- Holds two parallel bogie plates apart above a wheel of a solar cleaning robot, and supports that wheel's fender.
- Plates: 70 mm between faces, each with a countersunk M6 hole on the part's axis.
- Fender: 2 mm sheet lying on top, 8 mm above that axis, with two M4 screws 16 mm apart, centred between the plates.
- Tyre: its top is 30 mm below the axis.
- Load: at the drive's rated pull, a jammed guide pushes the outer plate away with 1,100 N, 247 mm below the bogie's upper tie. This part sits 102 mm below that tie, so it is pulled with 1,100 x 247 / 102 = 2.7 kN.
- Open to dust and rain.
- Quantity: 1,200 a year.

A pull of 2.7 kN along the axis is the main load. In an M6 screw it makes 2,700 / 20 mm² = 135 MPa, which a stainless screw stands, so one screw at each end is enough.

The fender needs a flat seat 8 mm above the axis. Square 16 mm bar gives that without milling and stays 22 mm above the tyre. I use 6061-T6, sawn to 70 mm; the sawn length sets the plates' distance.

Each end has an M6 thread 14 mm deep. The drill stops about 18 mm from the middle, and the two M4 fender threads lie 8 mm from it, so the holes never meet. The M4 threads go right through, which lets water and chips out. At these holes 192 mm² of metal remains, loaded to only 14 MPa.

The part in FreeCAD (millimetres):

```python
"""Post."""

import FreeCAD as App
import Part
from FreeCAD import Vector

SIDES = (-1, 1)
PITCH = {3: 0.5, 4: 0.7, 5: 0.8, 6: 1, 8: 1.25}
GAP = 70  # between its two plates
POST, POST_TAP = 16, 14
FENDER_SCREW = 8


def tapped(place, way, d, depth):
    """Blind threads, drilled three pitches deeper."""
    thread = Part.makeCylinder(d / 2, depth, place, way)
    drill = Part.makeCylinder((d - PITCH[d]) / 2, depth + 3 * PITCH[d], place, way)
    return [thread, drill]


post = Part.makeBox(POST, GAP, POST, Vector(-POST / 2, -GAP / 2, -POST / 2))
holes = []
for s in SIDES:
    holes += tapped(Vector(0, s * GAP / 2, 0), Vector(0, -s, 0), 6, POST_TAP)
    holes.append(Part.makeCylinder(4 / 2, POST + 2, Vector(0, s * FENDER_SCREW, -POST / 2 - 1)))
for hole in holes:
    post = post.cut(hole)

result = post.removeSplitter()
Part.show(result)
```
